- 48 a year, two per drone: each covers a cooling-air inlet beside the nose.
- It drops into a frame with an opening of 34 × 140 mm and should end flush, 4 mm above its seat.
- Datum: centre of the opening.
- The seat is a bar 9 mm wide, running down the middle behind the opening. It has three pilot holes for 4.2 mm screws, at the centre and 60 mm above and below.
- Air must pass as freely as possible; twigs, stones and anything thicker than 10 mm must not.
- Exposed to rain, sun and wind at 75 km/h.

An open lattice is wanted, thin yet stiff over 140 mm and held only along its middle. I print it in PA12 by sintering and dye it black; every mesh comes without tooling.

The outline is 33.4 × 139.4 mm, for 0.3 mm of play all round, and the grille is 4 mm thick to end flush.

The openings are diamonds, 11 mm wide and 16 mm high, in staggered rows. The largest ball that passes is 9 mm. The strips between them are 2.4 mm wide and cross like a truss, so they brace the long sides, which a row of plain slats would not. The lattice alone is 63% open; the rim and the discs bring the whole grille down to 52%, and with the bar behind it 38% of the frame's opening is left free for the air.

A rim 1.5 mm wide closes the cut meshes at the edge. Three solid discs of 12 mm spread the screws' pressure, with 4.8 mm holes.

The part in FreeCAD (millimetres):

```python
"""Cheek grille."""

import FreeCAD as App
import Part
from FreeCAD import Vector


def holes(points, d):
    return [Part.makeCylinder(d / 2, 4, Vector(x, y, 0)) for x, y in points]


CHEEK_OPENING = (34, 140)
CHEEK_SCREWS = [(0, y) for y in (-60, 0, 60)]

width, height = (size - 0.6 for size in CHEEK_OPENING)
grille = Part.makeBox(width, height, 4, Vector(-width / 2, -height / 2, 0))

corners = [(5.5, 0), (0, 8), (-5.5, 0), (0, -8), (5.5, 0)]
outline = Part.makePolygon([Vector(x, y, 0) for x, y in corners])
diamond = Part.Face(outline).extrude(Vector(0, 0, 4))
diamonds = [
    diamond.translated(Vector(14 * (i - 1) + dx, 20 * (j - 3.5) + dy, 0))
    for i in range(3)
    for j in range(8)
    for dx, dy in ((0, 0), (7, 10))
]
grille = grille.cut(diamonds)

bosses = [Part.makeCylinder(6, 4, Vector(x, y, 0)) for x, y in CHEEK_SCREWS]
grille = grille.fuse(bosses)
grille = grille.cut(holes(CHEEK_SCREWS, 4.8))

rim = Part.makeBox(width, height, 4, Vector(-width / 2, -height / 2, 0))
rim = rim.cut(
    Part.makeBox(width - 3, height - 3, 4, Vector(-(width - 3) / 2, -(height - 3) / 2, 0))
)
grille = grille.fuse(rim).removeSplitter()

result = grille
Part.show(result)
```
